An electrical cabinet on a cutting machine needs a top that keeps iron dust out. Its walls are one piece of 2 mm sheet, 730 mm wide and 250 mm deep outside, with corners of 4 mm outer radius; they end 2 mm below the cabinet's finished height. At the rear face, each side wall turns inward as a 25 mm lip, which leaves 680 mm open between the lips. A flat, removable rear panel is screwed to those lips and needs support along its top edge too. Hands touch the outside, and nothing stands on it. One goes on each of 60 machines a year.

With no load to carry, the roof can be the same 2 mm sheet as the walls, and DC01 folds and welds well. It lies on the walls' upper edge and makes up the missing 2 mm. The flat is 730 x 246 mm with 4 mm corners, so it follows the walls' outline and can be welded along the front and both sides against dust. It stops 4 mm short of the rear face to make room for a bend. There the middle 678 mm turns down by 25 mm, flush with the side lips and 1 mm clear of each, so the rear panel rests on a flat frame along its top as well. The weld must also fill the 2 mm slot that is left above each side lip. The fold also stiffens the long rear edge. The outer edges are broken 0.4 mm for the hands that touch them.

CAD program (OpenSCAD, mm):

```openscad
// Cabinet roof, drawn upside down: its outer face lies at z = 0 and the fold points up. The front edge is at y = 0.

$fn = 96;

EDGE_BREAK = 0.4;
SKIN_T = 2;
LIP = 25;
CABINET_W = 730;
CABINET_D = 250;

lip = CABINET_W - 2 * LIP - 2;

function arc(centre, r, from, to, steps = $fn / 4) =
    [for (k = [0:steps])
        let (angle = from + (to - from) * k / steps)
        centre + r * [cos(angle), sin(angle)]];

// Plate with rounded corners and a chamfer around its lower face.
module block(xs, ys, height, r, edge) {
    hull()
        for (x = [xs[0] + r, xs[1] - r], y = [ys[0] + r, ys[1] - r])
            translate([x, y, 0]) {
                cylinder(h = edge, r1 = r - edge, r2 = r);
                translate([0, 0, edge])
                    cylinder(h = height - edge, r = r);
            }
}

// Sheet with an upright lip, bent to an inner radius of one thickness.
module folded(start, end, height, thickness, length) {
    bend = [end - 2 * thickness, 2 * thickness];
    rotate([90, 0, 90])
        linear_extrude(length)
            polygon(concat(
                [[start, 0]],
                arc(bend, 2 * thickness, -90, 0),
                [[end, height], [end - thickness, height]],
                arc(bend, thickness, 0, -90),
                [[start, thickness]]
            ));
}

union() {
    block([-CABINET_W / 2, CABINET_W / 2], [0, CABINET_D - 2 * SKIN_T], SKIN_T, 2 * SKIN_T, EDGE_BREAK);
    translate([-lip / 2, 0, 0])
        folded(CABINET_D / 2, CABINET_D, LIP, SKIN_T, lip);
}
```
